- Takes the motor's torque onto the intermediate shaft of a robot's two-stage gearbox.
- Datum: a shaft shoulder 18 mm across. Beyond it the shaft is 15.01 mm, with a 5 x 5 x 14 mm key from 1.5 to 15.5 mm.
- A spacer, 20 mm across, presses on the gear's far side, 17 mm from the shoulder.
- Motor pinion: 14 teeth, module 1, 20 degrees, shift +0.3, axis 42 mm away, teeth from 4 to 18 mm.
- On the other side, 69 mm away, turns a differential. Its flange, 88 mm across, reaches 3 mm past the datum; beyond that its body is 60 mm across.
- Torque: 20 N m peak, reversing. Grease.
- One per robot, 100 robots a year.

Module 1 at 42 mm gives 84 teeth in all, so this gear has 70, with a shift of -0.3 against the pinion's +0.3. Its tip circle of 71.4 mm overlaps the differential's flange when seen along the axis. The toothed rim therefore starts 5 mm from the shoulder, 2 mm past the flange, and runs 3.3 mm clear of the body behind it.

The rim is 12 mm wide. The peak tooth force is 20 / 0.035 = 570 N, about 120 MPa at the root. A rim that narrow would not cover the 14 mm key, so a 26 mm hub fills the space back to the shoulder. The full 17 mm then holds the key, with 3.2 mm of wall above the keyway.

The blank is turned in 16MnCr5, keyed and hobbed. A case of 0.3 mm suits these small teeth; a deep one would leave less tough core.

The part in build123d (millimetres):

```python
"""Counter gear. The shaft's shoulder lies at z = 3, and z runs from there toward the spacer."""

import math
from build123d import *

WHEEL_1 = 70
MODULE_1 = 1
SHIFT = 0.3
BACKLASH = 0.08
SIDES = (1, -1)


def outline(points):
    """A sketch through the corners (u, v) or (u, v, radius)."""
    edges, ends = [], []
    for a, b, c in zip(points[-1:] + points[:-1], points, points[1:] + points[:1]):
        corner = Vector(b[:2])
        u, v = (Vector(a[:2]) - corner).normalized(), (Vector(c[:2]) - corner).normalized()
        cut = b[2] / math.tan(math.radians(u.get_angle(v)) / 2) if len(b) > 2 else 0
        ends.append((corner + u * cut, corner + v * cut))
        if cut > 1e-6:
            edges.append(Edge.make_tangent_arc(ends[-1][0], -u, ends[-1][1]))
    edges += [Edge.make_line(a[1], b[0]) for a, b in zip(ends, ends[1:] + ends[:1]) if (a[1] - b[0]).length > 1e-6]
    face = Face(Wire(edges))
    return Sketch([face if face.normal_at().Z > 0 else -face])


def slab(x, y, z, mode=Mode.ADD):
    """A block between two values on each axis."""
    with Locations((min(x), min(y), min(z))):
        Box(abs(x[1] - x[0]), abs(y[1] - y[0]), abs(z[1] - z[0]), align=Align.MIN, mode=mode)


def turned(points, mode=Mode.ADD):
    """Revolves corners (diameter, z) or (diameter, z, radius) about z."""
    revolve(Plane.XZ * outline([(p[0] / 2, *p[1:]) for p in points]), Axis.Z, mode=mode)


def spool(start, outside, inside=(), edge=0.5):
    """Corners (diameter, z) of a turned piece from its steps (diameter, z at the step's end), with the edges chamfered."""
    def stairs(steps):
        return [p for (d, z), before in zip(steps, [start, *(z for _, z in steps)]) for p in ((d, before), (d, z))]
    sharp, points = stairs(outside) + stairs(inside or [(0, outside[-1][1])])[::-1], []
    for a, b, c in zip(sharp[-1:] + sharp[:-1], sharp, sharp[1:] + sharp[:1]):
        u, v = Vector((b[0] - a[0]) / 2, b[1] - a[1]), Vector((c[0] - b[0]) / 2, c[1] - b[1])
        if b[0] and u.cross(v).Z > 0 and min(u.length, v.length) > 2.2 * edge:
            points += [(b[0] + 2 * k * w.X, b[1] + k * w.Y) for k, w in ((-edge, u.normalized()), (edge, v.normalized()))]
        else:
            points.append(b)
    return points


def gear(module, teeth, shift):
    """Involute spur teeth of 20 degrees, the first on +x; they stand a little over the blank that they are cut from."""
    pressure, pitch = math.radians(20), module * teeth / 2
    base, tip, root = pitch * math.cos(pressure), pitch + module * (1.1 + shift), pitch - module * (1.25 - shift)
    thick = (math.pi / 2 + 2 * shift * math.tan(pressure) - BACKLASH / module) / teeth + math.tan(pressure) - pressure

    def flank(radius, tooth, side, foot=0):
        roll = math.acos(min(base / radius, 1))
        angle = 2 * math.pi * tooth / teeth + side * (thick - math.tan(roll) + roll + foot / radius)
        return radius * math.cos(angle), radius * math.sin(angle)

    low, foot = max(base, root + 0.4 * module), 0.2 * module
    edges = []
    for k in range(teeth):
        for side in SIDES:
            edges.append(Edge.make_line(flank(root, k, side, foot), flank(low, k, side)))
            edges.append(Edge.make_three_point_arc(*(flank(r, k, side) for r in (low, (low + tip) / 2, tip))))
        edges += [Edge.make_line(flank(tip, k, -1), flank(tip, k, 1)), Edge.make_line(flank(root, k, 1, foot), flank(root, k + 1, -1, foot))]
    return Face(Wire(edges))


WHEEL_FACE = (8, 20)
GEAR_KEY = (5, 14)
GEAR_HUB = (3, WHEEL_FACE[1])


def tip(module, teeth, shift):
    return module * (teeth + 2 + 2 * shift)


COUNTER_GEAR = spool(GEAR_HUB[0], [(26, WHEEL_FACE[0]), (tip(MODULE_1, WHEEL_1, -SHIFT), WHEEL_FACE[1])], [(15.02, WHEEL_FACE[1])], 0.3)


def cut_teeth(module, teeth, shift, face):
    with BuildSketch(Plane.XY.offset(face[0])) as gaps:
        Circle(tip(module, teeth, shift) / 2 + 1)
        add(gear(module, teeth, shift), mode=Mode.SUBTRACT)
    extrude(gaps.sketch, face[1] - face[0], mode=Mode.SUBTRACT)


with BuildPart() as wheel:
    turned(COUNTER_GEAR)
    slab((0, 9.8), (-GEAR_KEY[0] / 2, GEAR_KEY[0] / 2), GEAR_HUB, Mode.SUBTRACT)
    cut_teeth(MODULE_1, WHEEL_1, -SHIFT, WHEEL_FACE)

result = wheel.part
```
